Please design the sleeve that carries the sliding half of a belt pulley and turns belt torque into closing thrust. Heights count from its belt-side end.

- It slides 12 mm on a 33.95 mm sleeve.
- A sheave, 2.5 mm thick with a 44 mm bore, is joined for good round its foot, flush with the end.
- Three rollers, 8 mm across and 3.5 mm wide, stand on the inner sleeve at 18.75 mm mean radius. They sit at height 24.5 mm closed and 12.5 mm open, and must stop the travel at both.
- Seen from the top end, the belt turns the sheave anticlockwise. Its 5 N m must give at least 200 N of closing thrust before friction.
- Grease stays in by a 34 × 39 × 3 oil seal at each end, and two 41.5 × 1.5 O-rings inside a collar of 44.4 mm bore that covers heights 6 to 32 mm.
- Nothing may stand above 33.5 mm.

Yearly need: 100,000. Milling is three-axis with an indexer.

Thrust is torque × 2π/lead, so 200 N from 5 N m needs a lead of 157 mm or less. I choose 144 mm: 218 N, and 30° of twist over the 12 mm. The three slots are left-hand, so an anticlockwise pull closes the pulley. They slant 39° from the axis at the rollers. Their round ends are the stops.

The slots are 8.15 mm wide, 0.15 mm over the rollers. A smaller cutter can then finish each flank from its own index position.

The sleeve is 16MnCr5, turned from tube to 43.9 mm outside, 34 mm bore and 33 mm length. It is welded to the sheave, nitrocarburised for hard flanks with little distortion, and then ground in the bore.

O-ring grooves at heights 6.5 and 30.5 mm leave 0.9 mm of land beside the slots. Their 42 mm floor squeezes the cord by a fifth. The seal seats are 3.3 mm deep. The wall between the upper groove and its seal seat is 1.5 mm. The thinnest wall is between the slots' upper ends and that seat: 1.1 mm, and 0.7 mm at the bore, where the seat's floor is chamfered. The closing stop doesn't rest on it alone, as the rollers reach 1 mm further out than the seat, under the wall that runs on to the top.

CAD program (FreeCAD, mm):

```python
"""Cam sleeve."""

import math

import FreeCAD as App
import Part
from FreeCAD import Vector

SHEAVE_H = 11.5
SHEAVE_GAP, TRAVEL, TWIST = 1.5, 12, 30
PUNCH_PLAY = 0.1
SLIDE_D = 34
LEAD = 0.4
LEAD_L = 1
MOVABLE_BORE, CAM_L = 44, 33
CAM_D, CAM_Z = MOVABLE_BORE - PUNCH_PLAY, SHEAVE_H + SHEAVE_GAP
GUIDES, GUIDE_Z = 3, 37.5
ROLLER_W = 3.5
SLOT_W = 8.15
ROLLER_R = (SLIDE_D + ROLLER_W) / 2
CAM_LEAD = TRAVEL * 360 / TWIST
SLOT_HEIGHT = GUIDE_Z - CAM_Z - TRAVEL / 2
SLOT_ENDS = [(SLOT_HEIGHT - TRAVEL / 2, TWIST / 2), (SLOT_HEIGHT + TRAVEL / 2, -TWIST / 2)]  # height and angle, open and closed
SEAL_OD = 39
SEAL_SEAT, SEAT_CORNER = 3.3, 0.5  # depth of the seals' seats, and their eased corners
ORING_GROOVE = 42
ORING_SLOT = 2
ORING_SPAN = 24  # one on each side of the slots keeps the grease in
ORING_HEIGHTS = (SLOT_HEIGHT - ORING_SPAN / 2, SLOT_HEIGHT + ORING_SPAN / 2)
CAM_GROOVES = [(ORING_GROOVE, z - ORING_SLOT / 2, ORING_SLOT) for z in ORING_HEIGHTS]


def cam_outside():
    """The cam sleeve's outline, from its top down."""
    return [(CAM_D / 2 - LEAD, CAM_L), (CAM_D / 2, CAM_L - LEAD_L), (CAM_D / 2, 0)]


def cam_inside():
    """Its bore with a seat for an oil seal in each end, from the foot up."""
    seat, slide = SEAL_OD / 2, SLIDE_D / 2
    end = [(seat + 0.2, 0), (seat, 0.5), (seat, SEAL_SEAT - SEAT_CORNER), (seat - SEAT_CORNER, SEAL_SEAT),
           (slide + 0.3, SEAL_SEAT), (slide, SEAL_SEAT + 0.4)]
    return end + [(r, CAM_L - z) for r, z in reversed(end)]


def cam_track():
    """A slot between its round ends: a left-hand helix, so that the belt's drag closes the sheaves."""
    helix = Part.makeHelix(CAM_LEAD, TRAVEL, ROLLER_R, 0, True)
    start = Vector(ROLLER_R, 0, 0)
    out = Vector(1, 0, 0) * ((CAM_D - SLIDE_D) / 2)
    across = Vector(0, CAM_LEAD, 2 * math.pi * ROLLER_R).normalize() * (SLOT_W / 2)
    corners = [start - out - across, start + out - across, start + out + across, start - out + across]
    profile = Part.makePolygon(corners + corners[:1])
    return Part.Wire(helix).makePipeShell([profile], True, True)


def ring(outer, bore, length):
    return Part.makeCylinder(outer / 2, length).cut(Part.makeCylinder(bore / 2, length))


def cut_guides(body, tool, z, angle):
    """Cut the tool once for each guide, at a height and from a first angle."""
    for i in range(GUIDES):
        turned = tool.rotated(Vector(0, 0, 0), Vector(0, 0, 1), angle + i * 360 / GUIDES)
        body = body.cut(turned.translated(Vector(0, 0, z)))
    return body


points = [Vector(r, 0, z) for r, z in cam_outside() + cam_inside()]
outline = Part.Face(Part.makePolygon(points + points[:1]))
cam = outline.revolve(Vector(0, 0, 0), Vector(0, 0, 1), 360)
for d, z, width in CAM_GROOVES:
    cam = cam.cut(ring(2 * CAM_D, d, width).translated(Vector(0, 0, z)))

z, angle = SLOT_ENDS[0]
cam = cut_guides(cam, cam_track(), z, angle)

slot_end = Part.makeCylinder(SLOT_W / 2, CAM_D, Vector(0, 0, 0), Vector(1, 0, 0))
for z, angle in SLOT_ENDS:
    cam = cut_guides(cam, slot_end, z, angle)

result = cam.removeSplitter()
Part.show(result)
```
